We need the plate that holds the magnets of a flat linear motor and closes their flux from behind. Two lie end to end in each stage, so 1,000 a year, and the magnet pitch must run on across the joint.

Datum: plate centre, on the underside; x along the travel, mm. Each plate carries 22 bonded magnets, 10 x 70 x 5, at 12.5 pitch, skewed 3 degrees. Their top faces lie at z=13, and the coil passes at z=13.8. The bed is 96 wide and has M5 threads at x=±35/±105, y=±41, and 5 mm pins standing up 5 at x=±70, y=41. The coil pulls upward with 2.8 kN and can stand wholly over one plate. Indoors, with some grease about.

The plate must carry flux, so it is mild steel: S235 flat bar, milled, with the underside ground because its height enters the 0.8 mm gap.

It is 8.5 thick. Half a magnet's flux, 5 mm at about 1 T, through the 8 mm under a magnet makes 0.6 T, well short of saturation. The M5 heads sink 5.5 and keep 3 mm of steel below them. The pull averages 2,800 / 8 = 350 N a screw.

Each magnet has a slot 0.5 deep and 10.1 wide, which sets pitch and skew while the glue cures. The slots run out at both edges, so a cutter passes straight through.

The ends lean 3 degrees with the magnets, so two equal plates continue the pattern. Each is 0.2 shorter than its 275 pitch, so they don't touch. One pin hole is round and the other a slot. The slots are masked from the blackening so that the glue holds.

CAD program (build123d, mm):

```python
"""Track plate."""

import math
from build123d import *

CLEAR = {3: 3.4, 4: 4.5, 5: 5.5, 6: 6.6, 8: 9.0}  # ISO 273 medium clearance holes
COUNTERBORE = {3: 6.5, 4: 8.0, 5: 9.5, 6: 11.0, 8: 15.0}  # for ISO 4762 heads
LEAD = 0.3  # lead-in chamfer of holes
DOWEL_D = 5
DOWEL_SLIP = 5.03
DOWEL_SLOT, SLOT_LEAD = (6, 5.05), 0.8  # the second dowel of a pair stands in a slot, which takes up the error of their pitch
REAM_STOCK = 0.2
POLE, MAGNET_W, SKEW = 12.5, 10, 3
MAGNET_SINK = 0.5
MAGNET_PLAY = 0.1
POLES, TRACK_W, TRACK_T, TRACK_GAP = 22, 94, 8.5, 0.2  # of one of the two plates
TRACK_L = POLES * POLE
TRACK_SCREW_Y, TRACK_SCREW_PITCH, TRACK_SINK = 41, 70, 5.5
SIDES = (-1, 1)
MAGNET_XS = [(k - (POLES - 1) / 2) * POLE for k in range(POLES)]
TRACK_SPOTS = [((k - 1.5) * TRACK_SCREW_PITCH, s * TRACK_SCREW_Y) for s in SIDES for k in range(4)]
TRACK_DOWELS = [(e * TRACK_SCREW_PITCH, TRACK_SCREW_Y) for e in SIDES]
DOWN = (Align.CENTER, Align.CENTER, Align.MAX)


def on(face, level, spots):
    """A place for each spot on the face that looks along face ("+X" to "-Z") and lies at level."""
    k = "XYZ".index(face[1])
    out = [0, 0, 0]
    out[k] = int(face[0] + "1")
    return [Location(Plane(origin=(*p[:k], level, *p[k:]), z_dir=out, x_dir=(0, 1, 0) if k == 0 else (1, 0, 0))) for p in spots]


def bored(places, *steps, lead=LEAD):
    """A stepped hole at each place: (diameter, depth) from the widest on, with a lead-in."""
    with Locations(*places):
        for d, depth in steps:
            Cylinder(d / 2, depth, align=DOWN, mode=Mode.SUBTRACT)
        if lead:
            Cone(steps[0][0] / 2, steps[0][0] / 2 + lead, lead, align=DOWN, mode=Mode.SUBTRACT)


def slotted(place, depth, pilot):
    """A dowel's slot along the place's x, drawn out from a drilled hole that is pilot deep."""
    bored([place], (DOWEL_D - REAM_STOCK, pilot), lead=SLOT_LEAD)
    with BuildSketch(mode=Mode.PRIVATE) as slot:
        SlotOverall(*DOWEL_SLOT)
    extrude(place * slot.sketch, amount=-depth, mode=Mode.SUBTRACT)


def outline(corners):
    """A face through the corners: (u, v), or (u, v, radius) where it is rounded."""
    with BuildSketch(mode=Mode.PRIVATE) as sketch:
        with BuildLine():
            Polyline([c[:2] for c in corners], close=True)
        make_face()
        for radius in {c[2] for c in corners if len(c) > 2}:
            spots = [c[:2] for c in corners if c[2:] == (radius,)]
            fillet([v for v in sketch.vertices() if any(math.dist((v.X, v.Y), p) < 1e-6 for p in spots)], radius)
    return sketch.sketch


def track_section():
    """The plate's ends follow the magnets' skew, so that the next plate carries the pitch on."""
    lean = TRACK_W / 2 * math.tan(math.radians(SKEW))
    return [(e * (TRACK_L - TRACK_GAP) / 2 + s * lean, s * TRACK_W / 2) for e, s in ((-1, -1), (1, -1), (1, 1), (-1, 1))]


with BuildPart() as plate:
    with BuildSketch():
        add(outline(track_section()))
    extrude(amount=TRACK_T)
    with BuildSketch(Plane.XY.offset(TRACK_T)):
        with Locations(*[(x, 0) for x in MAGNET_XS]):
            Rectangle(MAGNET_W + MAGNET_PLAY, TRACK_W + POLE, rotation=-SKEW)
    extrude(amount=-MAGNET_SINK, mode=Mode.SUBTRACT)
    bored(on("+Z", TRACK_T, TRACK_SPOTS), (COUNTERBORE[5], TRACK_SINK), (CLEAR[5], TRACK_T), lead=0)
    first, second = on("-Z", 0, TRACK_DOWELS)
    bored([first], (DOWEL_SLIP, TRACK_T))
    slotted(second, TRACK_T, TRACK_T)

result = plate.part
```
